Between a soft tyre and a gearbox axle sits the hub of a robot vacuum cleaner's drive wheel, made 100,000 times a year. Measure from the gearbox's back toward the wheel. The axle, of unfilled nylon, is 7.8 mm thick with two flats 6.2 mm apart from 5 to 11.6 mm, and has a pilot for a 2.9 mm screw in its end. It turns in a ball bearing whose inner ring, 10.6 mm across, ends at 5 mm, in a fixed boss 20 mm across that also ends there. Round that stands a fixed ring, 25.8 mm inside, 29 mm outside and 3 mm high. The tyre is 65 mm across and 16 mm wide, has a 52 mm bore, is centred at 9.5 mm, and can be moulded to any grip. It carries 13 N and up to 0.6 N m; hair must be kept from the bearing.

Torque enters through two small flats and leaves through soft rubber, so both joints need positive shapes. The socket fits the flats with 0.1 mm of play. At 0.6 N m their edges see about 27 MPa, which the hub's glass-filled nylon bears; so does the axle's unfilled nylon, which yields at 40 MPa or more even when moist. A screw from outside clamps the hub against the bearing's inner ring; the socket is 0.6 mm deeper than the axle, so the axle's end can't get in the way.

The 53 mm rim stretches the tyre by 1 mm. Twelve keys, 4 mm wide and 1.5 mm high, stand in two staggered rows, each over half the width. Their flanks carry torque, and their inner ends stop the tyre from walking off either way.

Against hair, a collar 24.5 mm across reaches 1.5 mm into the fixed ring, with a 0.65 mm gap, and forms a labyrinth.

Six cells between 1.4 mm spokes keep the walls thin, so the hub cools evenly and stays round. The mould parts between the key rows and needs no slides.

The model, in CadQuery:

```python
"""Wheel hub. z = 0 is the gearbox's back, and the wheel lies toward -z."""

import math
import cadquery as cq

DRAFT = 0.6
WALL = 2.5
ROOT_R = 1.2
CORE_DRAFT = 1
CLEAR = 3.3
WHEEL_W = 16
HUB_D = 53
TYRE_KEYS = 6
TYRE_KEY_W = 4
TYRE_KEY_H = 1.5
WHEEL_GAP = 1.5


def lean(height, draft=DRAFT):
    return height * math.tan(math.radians(draft))


def level(z):
    return cq.Workplane("XY", origin=(0, 0, z))


def axle_flats(play=0):
    return cq.Sketch().circle((7.8 + play) / 2).rect(6.2 + play, 10, mode="i")


def tyre_keys(row):
    """Two staggered rows, each over half the width; their inner ends lock the tyre sideways, both ways."""
    return (
        cq.Sketch()
        .circle(HUB_D / 2)
        .parray(HUB_D / 2 + (TYRE_KEY_H - 1) / 2, row * 180 / TYRE_KEYS, 360, TYRE_KEYS)
        .rect(TYRE_KEY_H + 1, TYRE_KEY_W)
        .reset()
        .clean()
    )


near, far = -WHEEL_GAP, -WHEEL_GAP - WHEEL_W
middle = (near + far) / 2
hub = (
    level(middle)
    .placeSketch(tyre_keys(0))
    .extrude(far - middle, taper=DRAFT)
    .union(level(middle).placeSketch(tyre_keys(1)).extrude(near - middle, taper=DRAFT))
)

# Six cells between the spokes, and a well inside the labyrinth's ring
inset = lean(5 + near, CORE_DRAFT)
ring_in, ring_out = 24.5 / 2, HUB_D / 2 - WALL
ring = (
    cq.Workplane("XZ")
    .polyline([(ring_in, near), (ring_out, near), (ring_out - inset, -5), (ring_in + inset, -5)])
    .close()
    .revolve(360, (0, 0, 0), (0, 1, 0))
)
cell = (
    cq.Sketch()
    .circle(ring_out - inset)
    .circle(ring_in + inset, mode="s")
    .parray(HUB_D / 2, 0, 360, TYRE_KEYS)
    .rect(HUB_D, 1.4, mode="s")
    .reset()
    .vertices()
    .fillet(ROOT_R + 0.3)
    .reset()
)
cells = (
    level(-5)
    .placeSketch(cell)
    .extrude(far + WALL + 5, taper=CORE_DRAFT)
    .faces("<Z")
    .edges()
    .fillet(ROOT_R)
)
well = (
    level(near)
    .circle(21.7 / 2)
    .extrude(far + WALL - near, taper=DRAFT)
    .faces("<Z")
    .edges()
    .fillet(ROOT_R)
)
hub = hub.cut(ring).cut(cells).cut(well)

# The axle's boss, blended into the well's floor
floor = far + WALL
hub = (
    hub.union(level(floor).circle(12 / 2).extrude(-5.6 - floor, taper=DRAFT))
    .edges(cq.selectors.BoxSelector((-7, -7, floor - 0.1), (7, 7, floor + 0.1), boundingbox=True))
    .fillet(ROOT_R)
    .union(level(floor).circle(10.4 / 2).extrude(-5 - floor))
)

lead_in = 0.3
hub = (
    hub.cut(level(-5).placeSketch(axle_flats(0.1)).extrude(-12.2 + 5, taper=DRAFT))  # deeper than the axle, for the mark of its gate
    .cut(level(-5).placeSketch(axle_flats(0.1 + 2 * lead_in)).extrude(-(lead_in + 0.2), taper=45))
    .cut(level(far).circle(6.6 / 2).extrude(-14.2 - far, taper=DRAFT))
    .cut(level(far).circle(CLEAR / 2).extrude(-11 - far))
)

result = hub
```
